One small slide carries the next through this bracket, and the two must stay square. The datum is the carried body's axis at its end face: x along the body, y to the rear, z up.

- Carried body: x 0 to 18.2. Flat back at y 6.2. Flat top at z 7.25, from y -2.8 to 6.2, with M2 threads at x 3.2 and 9.2, y 0.
- Carrying table: 8 mm wide about x -4.2, covered by a 1 mm foot whose flat outer face is at y 8.4. M2 threads at z -4.3 and -9.3. Its side at x -0.2 is true to its travel; the foot is in line with that side.
- At the end of travel a fixed plate comes within x above 4.1, y above 6, z above 7.8. The fixed block behind it comes within x above 3.5, y above 8.4, z above 6.9.
- Load: 1 N of weight, and a 5 N knock 65 mm from the top joint.
- Dry, indoor use.
- 200 a year.

The foot's face and the body's back are 2.2 mm apart, which sets the upright plate's thickness. A flange of the same thickness turns forward over the body's top and takes its two screws. The plate also backs the body, so the two faces hold it square.

It is milled from 6061-T6 aluminium in one piece and anodised black. A bent sheet would leave its angle to the bend, and has no rib.

The rib is 1.5 mm wide and stands 1.8 mm proud behind the plate. It reaches past the 1 mm foot and lies against 0.8 mm of the table's true side, so the screws, in 2.2 mm holes, only clamp.

The rear top corner is cut away from x 2.6, y 5.4 and z 6.6, which clears the fixed plate and, by 0.3 mm in height, the block behind it. Flange and upright then join over only 7.4 mm. The knock gives 0.33 N m, at most about 55 MPa there, well within the alloy's strength.

CAD program (CadQuery, mm):

```python
"""Angle bracket. Carries the fine X body on the fine Z table."""

import cadquery as cq

SIDES = (-1, 1)
CLEARANCE = {1.6: 1.8, 2: 2.2, 2.5: 2.7, 3: 3.4}
INSIDE_R = 1.6  # milled inside corners


def block(x, y, z):
    size = (b - a for a, b in (x, y, z))
    return cq.Workplane().box(*size, centered=False).translate((x[0], y[0], z[0]))


BODY_W = 14.5
BODY_BACK = 6.2
BODY_FACE = 5.8
BODY_BEVEL = 3
SIDE_SCREWS_X = (-3.2, -9.2)
SLIDE_W = 8
SLIDE_H = 4.5
TABLE_HOLE_PITCH = 5
TABLE_X = -5.5  # the table's middle at mid stroke
TABLE_SCREWS_X = [TABLE_X - side * TABLE_HOLE_PITCH / 2 for side in SIDES]
BRACKET_T = 1
TABLE_TOP = BODY_FACE + SLIDE_H + BRACKET_T  # where this bracket lies, on the foot that covers the table
SHOULDER_W, SHOULDER_H = 1.5, BRACKET_T + 0.8  # this bracket's rib lines up the sides of table and foot
FINE_Z_ORIGIN = (-12.9, 10.5, -41.3)
ADAPTER_T = 2.2
FINE_X_ORIGIN = (-8.7, FINE_Z_ORIGIN[1] - TABLE_TOP - ADAPTER_T - BODY_BACK, -40)

ADAPTER_X, ADAPTER_Y = (-8.6, 12.6), (BODY_BACK, BODY_BACK + ADAPTER_T)
ADAPTER_FLANGE_X, ADAPTER_FLANGE_Y, ADAPTER_FLANGE_Z = -4.8, BODY_BEVEL - BODY_FACE, (BODY_W / 2, BODY_W / 2 + ADAPTER_T)
ADAPTER_FOOT = [(-8.6, -9.4), (-6.4, -11.8), (-1.4, -11.8), (3.4, -7)]
ADAPTER_RELIEF = (2.6, 5.4, 6.6)  # clears the fixed plate and block when the slide is up
ADAPTER_RIB_X, ADAPTER_RIB_Z = FINE_Z_ORIGIN[0] - FINE_X_ORIGIN[0] + SLIDE_W / 2, (-8.5, 0.5)
ADAPTER_TABLE_HOLES = [(FINE_Z_ORIGIN[0] - FINE_X_ORIGIN[0], FINE_Z_ORIGIN[2] - FINE_X_ORIGIN[2] + x) for x in TABLE_SCREWS_X]
ADAPTER_BODY_HOLES = [(-x, 0) for x in SIDE_SCREWS_X]

plate = [*ADAPTER_FOOT, (ADAPTER_X[1], ADAPTER_FOOT[-1][1]), (ADAPTER_X[1], ADAPTER_FLANGE_Z[1]), (ADAPTER_X[0], ADAPTER_FLANGE_Z[1])]
corner_x, corner_z = ADAPTER_FOOT[-1]
part = (
    cq.Workplane("XZ", origin=(0, ADAPTER_Y[1], 0))
    .polyline(plate)
    .close()
    .extrude(ADAPTER_T)
    .edges(cq.selectors.NearestToPointSelector((corner_x, sum(ADAPTER_Y) / 2, corner_z)))
    .fillet(2 * INSIDE_R)
)
part = part.union(block((ADAPTER_FLANGE_X, ADAPTER_X[1]), (ADAPTER_FLANGE_Y, ADAPTER_Y[0]), ADAPTER_FLANGE_Z))
part = part.union(block((ADAPTER_RIB_X, ADAPTER_RIB_X + SHOULDER_W), (ADAPTER_Y[1], ADAPTER_Y[1] + SHOULDER_H), ADAPTER_RIB_Z))

x, y, z = ADAPTER_RELIEF
relief = block((x, ADAPTER_X[1]), (y, ADAPTER_Y[1]), (z, ADAPTER_FLANGE_Z[1])).edges("<X and <Y").fillet(INSIDE_R)
part = part.cut(relief)

result = (
    part.copyWorkplane(cq.Workplane("XZ", origin=(0, ADAPTER_Y[0], 0)))
    .pushPoints(ADAPTER_TABLE_HOLES)
    .hole(CLEARANCE[2], ADAPTER_T)
    .copyWorkplane(cq.Workplane("XY", origin=(0, 0, ADAPTER_FLANGE_Z[1])))
    .pushPoints(ADAPTER_BODY_HOLES)
    .hole(CLEARANCE[2], ADAPTER_T)
)
```
